On the right of a climbing robot, this plate supports the end of a 5.4 mm cross shaft, which is the datum, and guides a 6 mm thick vertical rack that runs 0.2 mm outside it. The rack's slot, 4.0 mm wide, lies 18 mm behind the shaft; two snap pins, 3.7 mm across their flats, level with the shaft and 9 mm below it, pass through slot and plate and stop the rack at both ends of its 44.5 mm travel, while a hook on the rack pulls with up to 24 N, 26.5 mm ahead of the line where the pinion drives it. Below the slot, a groove of the same width and 2.4 mm deep runs out through the rack's foot, whose end lies 14.7 mm below the shaft when the rack is at its top. The hook begins to pull when the rack is 13 mm below its top, where the robot's wheels leave the floor. Inside, the plate lies on a bracket with 9 mm hole pitch and is held by four 5.4 mm pins at (forward, down) 9, 18; 0, 27; 0, 36 and 9, 45 mm, whose grip allows 3 mm for the plate; 1,000 are needed a year, and spare holes on the same pitch are welcome.

The hook tips the rack with 24 x 26.5 = 636 N mm. Carried by the two pins alone, 9 mm apart, that is 71 N on each. Keys moulded on the plate run in the same slot and stretch the guide to 22.5 mm, which brings it down to 28 N.

The keys are 3.7 mm wide, 0.15 mm clear on each side. A tall one fills the space between the two pins and backs them when the rack hits its stop. Two low ones, 2.2 mm high, stand further down, between the holes, and pass the rack's foot in its groove. The lowest begins to leave the rack 9.4 mm below the top of the travel, which shortens the guide; there the hook does not pull yet.

Moulding in ABS makes plate and keys one piece. The plate is 3 mm thick and 36 x 54 mm, with 4 x 6 holes of 5.7 mm, so it also serves in other mechanisms. The holes have a lead-in outside and square edges inside, where barbs can catch.

The model, in build123d:

```python
"""Right guide plate. Its keys run in the rack's slot: a tall one, which also backs the pins at their stops, and two low ones.

The origin is the middle of the plate; x points forward, y up, z outward to the rack. The cross shaft's hole is at x 4.5, y 22.5.
SHAFT_X, BRACKET_X and RACK_X count from the robot's wheel axle.
"""

from functools import cache
from math import radians, tan
from build123d import *

GRID = 9
THIN = 3  # the plate
HOLE_D = 5.7
LEAD_IN = 0.3
SHAFT_FLAT = 3.7
PLAY = 0.2  # between faces that slide
DRAFT, FIT_DRAFT = 1, 0.6  # of walls, and of faces that fit
SHAFT_X = 11
BRACKET_X = SHAFT_X - GRID / 2
RACK_T = 6
RACK_X = SHAFT_X - 2 * GRID
KEY_L = GRID - HOLE_D
KEY_H = 2


def row(count, start=None):
    """Places of holes on the grid, centred unless the first is given."""
    start = -(count - 1) * GRID / 2 if start is None else start
    return [start + k * GRID for k in range(count)]


def drafted(outline, base, top, angle=DRAFT, behind=0):
    """An extrusion along z that has its outline at `base`, narrows toward `top`, and runs on `behind` its base."""
    way = 1 if top > base else -1
    prism = Solid.extrude(Pos(Z=base - way * behind) * outline.face(), (0, 0, top - base + way * behind))
    return prism.draft(prism.faces().filter_by(lambda face: face.bounding_box().size.Z > 0.01), Plane((0, 0, base), z_dir=(0, 0, way)), angle)


@cache
def bore(length, diameter=HOLE_D, top=LEAD_IN, bottom=LEAD_IN, waist=None):
    """A grid hole along z, with a lead-in at each mouth; a mouth behind which a pin's barbs catch has none. A deep moulded one widens from its waist, where its two core pins meet."""
    h = length / 2
    r = lambda z: diameter / 2 + (0 if waist is None else abs(z - waist) * tan(radians(FIT_DRAFT)))
    wall = [(diameter / 2 + bottom if bottom else r(-h), -h), *[(r(z), z) for z in (bottom - h, waist, h - top) if z is not None], (diameter / 2 + top if top else r(h), h)]
    with BuildPart() as hole:
        with BuildSketch(Plane.XZ):
            Polygon((0, -h), *dict.fromkeys(wall), (0, h), align=None)
        revolve(axis=Axis.Z)
    return hole.part


column, top = RACK_X - BRACKET_X, 2 * GRID
with BuildPart() as plate:
    with BuildSketch():
        RectangleRounded(4 * GRID, 6 * GRID, GRID / 2)
    extrude(amount=THIN / 2, both=True)
    chamfer(plate.edges().filter_by(Plane.XY), LEAD_IN)
    with GridLocations(GRID, GRID, 4, 6):  # square-edged inside, so that the pins stay in the plate when it comes off
        add(bore(THIN, bottom=0), mode=Mode.SUBTRACT)
    with BuildSketch(mode=Mode.PRIVATE) as key:
        with Locations((column, top)):
            Rectangle(SHAFT_FLAT, KEY_L + 1)
        with Locations(*[(column, top + y) for y in row(2)]):
            Circle(HOLE_D / 2, mode=Mode.SUBTRACT)
    add(drafted(key.sketch, THIN / 2 - LEAD_IN, THIN / 2 + RACK_T, FIT_DRAFT))
    with BuildSketch():
        with Locations((column, top - GRID), (column, top - 2 * GRID)):
            RectangleRounded(SHAFT_FLAT, KEY_L - PLAY, 0.6)
    extrude(amount=THIN / 2 + PLAY + KEY_H)

result = plate.part
```
